- Top end of a drone's swinging leg: pivot, strut holder and lever in one.
- Datum: pivot axis; z up along the leg, y along the pivot.
- Pivot: two plain bushes, 9 mm outside and 7 mm long, between cheeks 30 mm apart. Each bush's flange fills 2.9 mm, with 0.1 mm of play.
- Strut: 22 mm tube with a 0.6 mm wall, plugged inside. The plug's top is at z = −10, and an M3 bolt crosses it along x at z = −28.
- Retracting link: turns on a 6 mm shoulder screw with an M5 × 8 thread at z = 21. The screw's shoulder starts at y = 2.5, and the link moves beyond it.
- Landing: 28 N m about the pivot, and 1.5 kN on the shoulder screw.
- Swings 70°. Outdoors, dusty.
- 400 a year.

Most of this shape is round about the leg's axis, so I turn and bore it from 6061, then mill the flats, tongue, slits and pivot bore.

The strut's bore is 22.1 mm and 30 mm deep, in a skirt 25 mm outside. Two slits, 2.5 mm wide and 22 mm long, let the M3 cross bolt draw the skirt onto the tube. The same bolt passes through the strut, so it can't pull out.

At the pivot the body is 26 mm across, with flats 24 mm apart. These leave 3 mm to each cheek for flange and play.

Above the pivot it tapers to a tongue, cut flat at y = 2.5 on the link's side only. The other side keeps its round back, so the M5 thread gets about 7.5 mm of metal against the 1.5 kN pull. A tongue cut flat at 2.5 mm on both sides would leave 5 mm.

CAD program (CadQuery, mm):

```python
"""Leg socket. Z runs up the leg from the pivot, Y along the pivot."""

import cadquery as cq

M3_CLEAR = 3.3
LEAD_IN = 0.3
STRUT_D = 22
STRUT_TOP = 10
SOCKET_D, SKIRT_D, SOCKET_MOUTH, SOCKET_FLAT, SOCKET_BOLT, SOCKET_SLIT, SLIT_DEPTH = 26, 25, 40, 12, 28, 2.5, 22
SOCKET_CONE, TONGUE_FLAT, SOCKET_FLAT_END = [(SOCKET_D / 2, 6), (7.5, 10), (4.5, 26)], 2.5, -8  # the tongue is flat on the link's side only
BUSH_D = 9
HORN = 21
HORN_SCREW = 5


def turned(*profile):
    """A solid of revolution about Z from (radius, z) corners."""
    return cq.Workplane("XZ").polyline(profile).close().revolve(360, (0, 0, 0), (0, 1, 0))


SOCKET_BORE = STRUT_D + 0.1
SOCKET_SKIRT = [(SKIRT_D / 2 - LEAD_IN, -SOCKET_MOUTH), (SKIRT_D / 2, LEAD_IN - SOCKET_MOUTH), (SKIRT_D / 2, -15), (SOCKET_D / 2, -11)]

part = turned((0, -STRUT_TOP), (SOCKET_BORE / 2, -STRUT_TOP), (SOCKET_BORE / 2, 0.5 - SOCKET_MOUTH), (SOCKET_BORE / 2 + 0.5, -SOCKET_MOUTH),
              *SOCKET_SKIRT, *SOCKET_CONE, (0, SOCKET_CONE[-1][1]))
for side, flat, start in ((1, SOCKET_FLAT, SOCKET_FLAT_END), (-1, SOCKET_FLAT, SOCKET_FLAT_END), (1, TONGUE_FLAT, SOCKET_CONE[1][1])):
    part = part.cut(
        cq.Workplane("YZ")
        .polyline([(side * y, z) for y, z in ((flat, start), (SOCKET_D, start), (SOCKET_D, 30), (flat, 30))])
        .close()
        .extrude(SOCKET_D, both=True)
    )
part = part.cut(
    cq.Workplane("XZ")
    .circle(BUSH_D / 2)
    .moveTo(0, HORN)
    .circle(HORN_SCREW / 2)
    .moveTo(0, -SOCKET_MOUTH)
    .slot2D(2 * SLIT_DEPTH, SOCKET_SLIT, 90)
    .extrude(SOCKET_D, both=True)
)
part = part.cut(
    cq.Workplane("YZ")
    .moveTo(0, -SOCKET_BOLT)
    .circle(M3_CLEAR / 2)
    .extrude(SOCKET_D, both=True)
)

result = part
```
